This link turns on a robot arm's waist and holds the upper arm between two cheeks. Datum: waist axis, lower seat and mid-plane, x forward. The adapter below has a 130 mm spigot, 14.5 high, then a 98 hub up to 24, its top edge bevelled 9 in and 5 down. It has six M8 threads on a 168 circle at ±71°, ±85° and ±99°, and 5 mm dowels at ±57°.

The arm's axis is at x 40, z 187. Its barrel is 150 across and 91 wide, and swings 120° each way. The near side takes a 118 spigot seated 57 out, with twelve M4 on a 127 circle, 23° apart upward from 54° below the front; the far side takes a 125 × 13 bearing, 55 to 68 out. A stop block enters the near cheek 22° behind straight down, at radius 63.5, and pushes with 6 kN. Three M6 on a 162 circle, 30° apart, hold it, and it carries a 14 cm³ buffer of hard polyurethane for the arm's forward end. At the rear end a lug on the arm meets a 40 × 10 × 4 rubber pad on this part, at radius 162. The stretched arm can bring 82 J to either stop. Peak joint torque is 204 N m. Cables rise through the waist and leave by the far cheek, which takes their bracket on two M3 and an M4 earth screw. Each cheek has a cover on four M3, and the near side an oval block on three M4. Indoors, 500 a year.

Two cheeks, a ring and a closed cable room in one piece make a shape for cores, so I sand cast it in A356 on its side. It is heat treated before machining. At 500 a year a pattern pays and a die does not.

The pocket is 94 wide, which leaves 1.5 mm beside the 91 barrel. Its floor falls away to the rear at 29° so that the arm can lean back. The ring is 207 across and 26 thick, drilled 9 mm for the M8 screws, with two reamed holes for the dowels.

Under the pocket floor, 6 mm thick, is the cable room, open to the waist below and to the far cheek. A small hatch opening in the floor gives access to it.

The near cheek is 10 mm thick at its boss, with a curved window for the stop block, whose push goes into the window's end. The 118 and 125 seats are bored in line, since they carry one axis.

The rear stop is too weak, and I find no cure within the brief: the stretched arm can bring it 82 J, and its pad has 1.6 cm³ where the forward buffer takes as much with 14. The same 14 cm³ of hard polyurethane wouldn't save it here, even if the hub and the cable room left the depth. The forward buffer yields by 21 mm at radius 63.5, so the arm runs on by 19° and is stopped with 250 N m on average. At the rear the arm's back strikes the robot's base less than 1° past the pad, and to stop 82 J within that takes over 4600 N m, more than twenty times the joint's peak.

The lead engineer must therefore choose before a pattern is made. Either the rear swing ends near 102°, which gives a buffer like the forward one its 19°, in a stop redrawn together with the arm's lug. Or the swing stays at 120° and the controller's safety circuit holds the arm to a seventh of its top speed near this end, which leaves 1.7 J, about 1 J per cm³ of pad. I'd take the second, as it leaves the casting alone. The model below has the brief's stop with its small rubber pad.

The model, in CadQuery:

```python
"""Shoulder. z counts from the underside of the robot's base: the lower seat is at 163, the arm's axis at 350. J1 is the waist's joint, J2 the arm's."""

import math
import cadquery as cq

SHOULDER_HEIGHT, SHOULDER_OFFSET = 350, 40
J2_RANGE = 120
OVERRUN = 1
STOP_PAD = (40, 10, 4)
J2_BUFFER_R = 63.5
J2_BUFFER_WIDTH = 11
BLOCK_R = 90
BLOCK_PCD = 162
BLOCK_PLAY = 0.5
BLOCK_ANGLE = -112
BLOCK_HALF = 38
J2_BUFFER_TIP = 42
ORIGIN_PIN = 4  # a gauge pin through reamed holes in the far cheek and the arm's barrel zeroes J2, with the arm upright
J2_ORIGIN = (-70, 19)
CAST_WALL = 6
LEAD_IN = 0.5
SLIP = 0.02
DRAFT = 1.5
PITCH = {3: 0.5, 4: 0.7, 5: 0.8, 6: 1.0, 8: 1.25}
CLEAR = {3: 3.4, 4: 4.5, 5: 5.5, 6: 6.6, 8: 9}
J4_OUT_PCD, J4_OUT_COUNT = 40, 12
J2_BEARING = (100, 125, 13)
BASE_ROOM_R = 91
MARK_FRONT, MARK_WIDTH, MARK_TOP, MARK_ANGLE = 108, 20, 182, 20  # origin lugs of J1
RING_R, RING_UNDER, LEDGE = 103.5, 163, 189
CHEEK_R, CHEEK_IN, CHEEK_SEAT, CHEEK_OUT, CHEEK_FULL = 76, 47, 55, 103, (2.7, 5)
CHEEK_ROWS = [(178, -103, 103, 2, 2), (203, -102, 99, 2, 2), (228, -98, 89, 2.1, 2.3), (256, -88, 85, 2.3, 3), (290, -75, 97, 2.5, 4), (322, -62, 111, 2.7, 5)]  # z, rear, front, fullness
CHEEK_NAPE = [(-25, 394), (-47, 356)]
POCKET_FLOOR, POCKET_CREST, POCKET_SLOPE, POCKET_BLEND = 224, 9, 29, 18
RING_REAR, ROOM_REAR = -96, -19  # the ring is cut back for the upper arm; the cable room ends at the J2 stop
FLARE_FROM, FLARE = 106, 28  # the cheeks open at the rear for the arm's flare
ADAPTER_PILOT = 130
ADAPTER_STEP = 177
ADAPTER_HUB = 98
ADAPTER_TOP = 187
ADAPTER_BEVEL = (9, 5)  # under the pocket's slope
SHOULDER_PCD, SHOULDER_BOLT_ANGLES, SHOULDER_DOWEL_ANGLE = 168, (71, 85, 99), 57  # on both sides; the dowels carry the J1 origin on to the shoulder
CAP_SEAT = 57
CAP_PILOT = 118
CAP_PCD = 127
CAP_OD = 136
CAP_COUNT, CAP_FIRST, CAP_STEP = 12, -54, 23  # its screws leave room for the stop block
J2_BOSS_R, J2_BEARING_Y = 68, 55
OVAL = (48, 24)
OVAL_AT = (13, 192)
OVAL_SEAT = 104
OVAL_PITCH = 13
HATCH = (40, 52)
HATCH_X = 30
CHEEK_SCREWS = [(77, 271, 55), (-50, 325, 55), (-32, 198, 86), (52, 198, 74)]  # of the covers: x, z, foot
TOOLING_HOLE = (19, 210.5)
LIFT_SCREWS, LIFT_SEAT = [(87, 210), (91, 196)], 39
J2_LUG_R, J2_LUG_ANGLE, J2_LUG_HALF = 166, 34.5, 28  # the stop lug on the upper arm's back: its tip's radius from J2, degrees behind the arm's line, half width
DOWEL = (5, 12)
BRACKET_HOLE = 8.5
BRACKET_PITCH = J4_OUT_PCD * math.sin(math.pi / J4_OUT_COUNT)  # between the cable bracket's holes; the same bracket fits a reducer's screws elsewhere on the arm
NEAR, FAR = -1, 1


def sin(degrees):
    return math.sin(math.radians(degrees))


def cos(degrees):
    return math.cos(math.radians(degrees))


def tan(degrees):
    return math.tan(math.radians(degrees))


def flank(side, y, x=0, z=0):
    """A face that looks to one side, y out from the middle."""
    return cq.Plane(origin=(x, side * y, z), xDir=(1, 0, 0), normal=(0, side, 0))


def level(z, x=0, y=0, way=1):
    return cq.Plane(origin=(x, y, z), xDir=(1, 0, 0), normal=(0, 0, way))


def cheek(side, y):
    return flank(side, y, SHOULDER_OFFSET, SHOULDER_HEIGHT)


def polar(pcd, angles):
    return [(pcd / 2 * cos(a), pcd / 2 * sin(a)) for a in angles]


def sided(side, spots):
    """Spots (x, z) in the coordinates of a flank."""
    return [(spot[0], -side * spot[1]) for spot in spots]


def rod(face, d, length):
    """A cylinder that stands on a face, or goes into it if the length is negative."""
    return cq.Workplane(face).circle(d / 2).extrude(length)


def drill(body, face, spots, d, depth):
    return body.cut(cq.Workplane(face).pushPoints(spots).circle(d / 2).extrude(-depth))


def tapped(body, face, spots, size, depth, through=False):
    """Threaded holes; the drill goes deeper, ahead of the tap."""
    body = drill(body, face, spots, size, depth)
    if through:
        return body
    return drill(body, face, spots, round(size - PITCH[size], 2), depth + 3 * PITCH[size])


def window(x, y):
    return [(x[0], y[0]), (x[1], y[0]), (x[1], y[1]), (x[0], y[1])]


def band(radius, width):
    return radius - width / 2, radius + width / 2


def sector(face, radii, start, end, length):
    """A piece of a ring."""
    middle = (start + end) / 2
    inner = polar(2 * radii[0], (start, middle, end))
    outer = polar(2 * radii[1], (end, middle, start))
    return (
        cq.Workplane(face)
        .moveTo(*inner[0])
        .threePointArc(inner[1], inner[2])
        .lineTo(*outer[0])
        .threePointArc(outer[1], outer[2])
        .close()
        .extrude(length)
    )


def sideways(points, y0, y1, radius=0):
    """A side view (x, z), drawn out from y0 to y1."""
    body = cq.Workplane("XZ", origin=(0, y0, 0)).polyline(points).close().extrude(y0 - y1)
    return body.edges("|Y").fillet(radius) if radius else body


def turned(profile):
    return cq.Workplane("XZ").polyline(profile).close().revolve(360, (0, 0, 0), (0, 1, 0))


def bore(body, face, d, depth):
    """A seat to H7, with a lead-in."""
    r = d / 2
    tool = turned([(0, -depth), (r, -depth), (r, -LEAD_IN), (r + LEAD_IN, 0), (0, 0)])
    return body.cut(cq.Workplane(obj=tool.val().moved(face.location)))


def shoulder_skin():
    """Contours from one cheek's crown to the other's: the drum below, domes round J2 above."""
    contours = []
    for angle in range(-84, 85, 12):
        y = CHEEK_OUT * sin(angle)

        def drawn_in(x, z, cx, cz, n, m):
            share = (1 - abs(y / CHEEK_OUT) ** m) ** (1 / n)
            return cq.Vector(cx + (x - cx) * share, y, cz + (z - cz) * share)

        dome = [(SHOULDER_OFFSET + CHEEK_R * cos(a), SHOULDER_HEIGHT + CHEEK_R * sin(a)) for a in range(0, 121, 24)] + CHEEK_NAPE
        points = [*(drawn_in(front, z, (rear + front) / 2, z, n, m) for z, rear, front, n, m in CHEEK_ROWS),
                  *(drawn_in(x, z, SHOULDER_OFFSET, SHOULDER_HEIGHT, *CHEEK_FULL) for x, z in dome),
                  *(drawn_in(rear, z, (rear + front) / 2, z, n, m) for z, rear, front, n, m in CHEEK_ROWS[::-1])]
        curve = cq.Edge.makeSpline(points, parameters=list(range(len(points))))
        contours.append(cq.Wire.assembleEdges([curve, cq.Edge.makeLine(points[-1], points[0])]))
    return cq.Workplane(obj=cq.Solid.makeLoft(contours))


SHOULDER_EARTH = flank(FAR, CHEEK_SEAT, 58, 230)
OVAL_ON, HATCH_AT = flank(NEAR, OVAL_SEAT, *OVAL_AT), level(POCKET_FLOOR, HATCH_X)
SHOULDER_BOLTS = polar(SHOULDER_PCD, [side * a for side in (NEAR, FAR) for a in SHOULDER_BOLT_ANGLES])
SHOULDER_DOWELS = polar(SHOULDER_PCD, [side * SHOULDER_DOWEL_ANGLE for side in (NEAR, FAR)])
CAP_SCREWS, BLOCK_SCREWS = polar(CAP_PCD, [CAP_FIRST + k * CAP_STEP for k in range(CAP_COUNT)]), polar(BLOCK_PCD, (-30, 0, 30))
OVAL_SCREWS = [(k * OVAL_PITCH, 0) for k in (-1, 0, 1)]
HATCH_SCREWS = [(0, k * (HATCH[1] / 2 - 5)) for k in (-1, 1)]
BRACKET_SPOTS = [(BRACKET_HOLE, k * BRACKET_PITCH / 2) for k in (-1, 1)]
SHOULDER_BRACKET = flank(FAR, CHEEK_SEAT, 33, 214)
J2_STOP = (
    cq.Location((SHOULDER_OFFSET, 0, SHOULDER_HEIGHT))
    * cq.Location((0, 0, 0), (0, 1, 0), -J2_RANGE - OVERRUN - J2_LUG_ANGLE)
    * cq.Location((-STOP_PAD[2], 0, J2_LUG_R - STOP_PAD[1] / 2 + 1))
)

LEANING_BACK = cq.Plane(
    origin=(SHOULDER_OFFSET, 0, SHOULDER_HEIGHT),
    xDir=(-sin(J2_RANGE), 0, cos(J2_RANGE)),
    normal=(-cos(J2_RANGE), 0, -sin(J2_RANGE)),
)
BLOCK_AT = cheek(NEAR, CAP_SEAT).rotated((0, 0, BLOCK_ANGLE))
BLOCK_BAND, WINDOW_BAND, WINDOW_END = band(J2_BUFFER_R, J2_BUFFER_WIDTH), band(J2_BUFFER_R, J2_BUFFER_WIDTH + 2 * BLOCK_PLAY), J2_BUFFER_TIP + 6


def beyond_cheek(side, y):
    """All that lies outside a cheek's face at y, which flares toward the rear."""
    edge = [(-200, y), (FLARE_FROM, y), (FLARE_FROM + 200, y + 200 * tan(FLARE)), (FLARE_FROM + 200, 200), (-200, 200)]
    return cq.Workplane(LEANING_BACK).workplane(offset=-300).polyline([(s, side * v) for s, v in edge]).close().extrude(600)


def shoulder_body():
    mark = (
        cq.Workplane(level(RING_UNDER))
        .polyline(window((BASE_ROOM_R, MARK_FRONT + 2), (-MARK_WIDTH / 2, MARK_WIDTH / 2)))
        .close()
        .extrude(MARK_TOP - RING_UNDER)
        .edges("|Z")
        .fillet(3)
        .rotate((0, 0, 0), (0, 0, 1), MARK_ANGLE)
    )
    block = (
        sector(BLOCK_AT, (BLOCK_BAND[0], BLOCK_R), -BLOCK_HALF, BLOCK_HALF, CHEEK_IN - CAP_SEAT)
        .edges("|Y")
        .filter(lambda e: math.hypot(e.Center().x - SHOULDER_OFFSET, e.Center().z - SHOULDER_HEIGHT) > BLOCK_R - 1)
        .fillet(6)
    )
    boss_length = J2_BEARING_Y + J2_BEARING[2] - CHEEK_IN
    boss = cq.Solid.makeCone(
        J2_BOSS_R,
        J2_BOSS_R - boss_length * tan(DRAFT),
        boss_length,
        cq.Vector(SHOULDER_OFFSET, CHEEK_IN, SHOULDER_HEIGHT),
        cq.Vector(0, 1, 0),
    )
    body = (
        shoulder_skin()
        .cut(beyond_cheek(NEAR, CHEEK_SEAT))
        .cut(beyond_cheek(FAR, CHEEK_SEAT))
        .cut(rod(level(LEDGE), 300, -50))
        .union(rod(level(LEDGE), 2 * RING_R, RING_UNDER - LEDGE))
        .union(mark)
        .union(cq.Workplane(OVAL_ON).slot2D(OVAL[0] + 3, OVAL[1] + 3).extrude(-12))
        .union(rod(cheek(NEAR, CHEEK_IN), CAP_OD, CAP_SEAT - CHEEK_IN))
        .union(block)
        .union(cq.Workplane(obj=boss))
    )
    for x, z, foot in CHEEK_SCREWS:
        if foot > CHEEK_SEAT:
            for side in (NEAR, FAR):
                body = body.union(sideways(window((x - 5, x + 5), (LEDGE - 6, z + 5)), side * CHEEK_IN, side * foot, 4))
    return body


def shoulder_core():
    """The pocket between the cheeks, the bores of J2 and the cable room under the pocket's floor."""
    slope, top = tan(POCKET_SLOPE), SHOULDER_HEIGHT + CHEEK_R + 20
    ceiling = POCKET_FLOOR - CAST_WALL
    foot, head = [(J2_STOP * cq.Location((0, 0, along))).toTuple()[0] for along in (STOP_PAD[1] / 2 + 1.5, -20)]

    pocket = sideways([(135, POCKET_FLOOR), (135, top), (-112, top), (-112, RING_UNDER - 6), (RING_REAR, RING_UNDER - 6),
                       (RING_REAR, POCKET_FLOOR + (RING_REAR - POCKET_CREST) * slope), (POCKET_CREST, POCKET_FLOOR)], -99, 99)
    step = sideways([(foot[0], foot[2]), (head[0], head[2]), (foot[0] - 30, foot[2])], -J2_LUG_HALF - 4, J2_LUG_HALF + 4)  # step for the stop pad
    ramp = sideways([(POCKET_CREST, POCKET_FLOOR), (140, POCKET_FLOOR), (140, POCKET_FLOOR + (140 - POCKET_CREST) * slope)], -60, 60)
    between = (
        cq.Workplane("YZ")
        .polyline(window((-CHEEK_IN, CHEEK_IN), (POCKET_FLOOR, top)))
        .close()
        .extrude(150)
        .edges("|X")
        .fillet(POCKET_BLEND)
    )
    r, z = ADAPTER_HUB / 2 + 2, ADAPTER_TOP + 1.5
    hub = turned([(0, z - 30), (r, z - 30), (r, z - ADAPTER_BEVEL[1]), (r - ADAPTER_BEVEL[0], z), (0, z)])
    room = sideways([(ROOM_REAR, 170), (ROOM_REAR, ceiling + (ROOM_REAR - 1 - POCKET_CREST) * slope), (POCKET_CREST + 1, ceiling), (50, ceiling), (50, 170)], -38, 38, 4)
    hatch = cq.Workplane(level(POCKET_FLOOR + 1, HATCH_X)).rect(28, 30).extrude(-12).edges("|Z").fillet(5)
    return (
        pocket.union(step)
        .cut(beyond_cheek(NEAR, CHEEK_IN))
        .cut(beyond_cheek(FAR, CHEEK_IN))
        .cut(ramp.cut(between))  # floor and cheeks blend at the front
        .union(rod(cheek(NEAR, 0), CAP_PILOT, 80))
        .union(rod(cheek(FAR, 0), J2_BEARING[1], 85))
        .union(rod(level(ADAPTER_STEP + 1), ADAPTER_PILOT, -40))
        .union(hub)
        .union(room)
        .union(sideways(window((6, 32), (LEDGE + 4, ceiling - 1)), 0, 72, 5))
        .union(hatch)
    )


shoulder = shoulder_body().cut(shoulder_core())

shoulder = bore(shoulder, level(RING_UNDER, way=-1), ADAPTER_PILOT, ADAPTER_STEP + 1 - RING_UNDER)
shoulder = bore(shoulder, cheek(NEAR, CAP_SEAT), CAP_PILOT, CAP_SEAT - CHEEK_IN + 1)
shoulder = bore(shoulder, cheek(FAR, J2_BEARING_Y + J2_BEARING[2]), J2_BEARING[1] + SLIP, J2_BEARING_Y + J2_BEARING[2] - CHEEK_IN + 1)

block_window = sector(BLOCK_AT, (CAP_PILOT / 2 - 5, WINDOW_BAND[1]), -BLOCK_HALF, WINDOW_END, CHEEK_IN - CAP_SEAT)
shoulder = shoulder.cut(block_window.edges("|Y").fillet(3.5))

shoulder = drill(shoulder, level(RING_UNDER, way=-1), SHOULDER_BOLTS, CLEAR[8], LEDGE - RING_UNDER)
shoulder = drill(shoulder, level(RING_UNDER, way=-1), SHOULDER_DOWELS, DOWEL[0], 6)
shoulder = drill(shoulder, level(RING_UNDER, way=-1), SHOULDER_DOWELS, DOWEL[0] - 0.2, 7)
shoulder = tapped(shoulder, cheek(NEAR, CAP_SEAT), CAP_SCREWS, 4, CAP_SEAT - CHEEK_IN, True)
shoulder = tapped(shoulder, OVAL_ON, OVAL_SCREWS, 4, 6.5)
shoulder = tapped(shoulder, flank(NEAR, LIFT_SEAT + 15.5), LIFT_SCREWS, 4, 24.5)
shoulder = drill(shoulder, flank(NEAR, LIFT_SEAT + 15.5), LIFT_SCREWS, 9, 15.5)
shoulder = tapped(shoulder, BLOCK_AT, BLOCK_SCREWS, 6, CAP_SEAT - CHEEK_IN, True)
shoulder = drill(shoulder, cheek(FAR, CHEEK_SEAT), sided(FAR, [J2_ORIGIN]), ORIGIN_PIN, CHEEK_SEAT - CHEEK_IN)

for side in (NEAR, FAR):
    shoulder = tapped(shoulder, flank(side, CHEEK_SEAT), sided(side, CHEEK_SCREWS[:2]), 3, CHEEK_SEAT - CHEEK_IN, True)
    for screw in CHEEK_SCREWS[2:]:
        shoulder = tapped(shoulder, flank(side, screw[2]), sided(side, [screw]), 3, 5)
shoulder = drill(shoulder, flank(NEAR, CHEEK_SEAT), [TOOLING_HOLE], CLEAR[5], 20)
shoulder = tapped(shoulder, SHOULDER_BRACKET, BRACKET_SPOTS, 3, 6)
shoulder = tapped(shoulder, SHOULDER_EARTH, [(0, 0)], 4, 7)
shoulder = tapped(shoulder, HATCH_AT, HATCH_SCREWS, 3, CAST_WALL, True)

result = shoulder
```
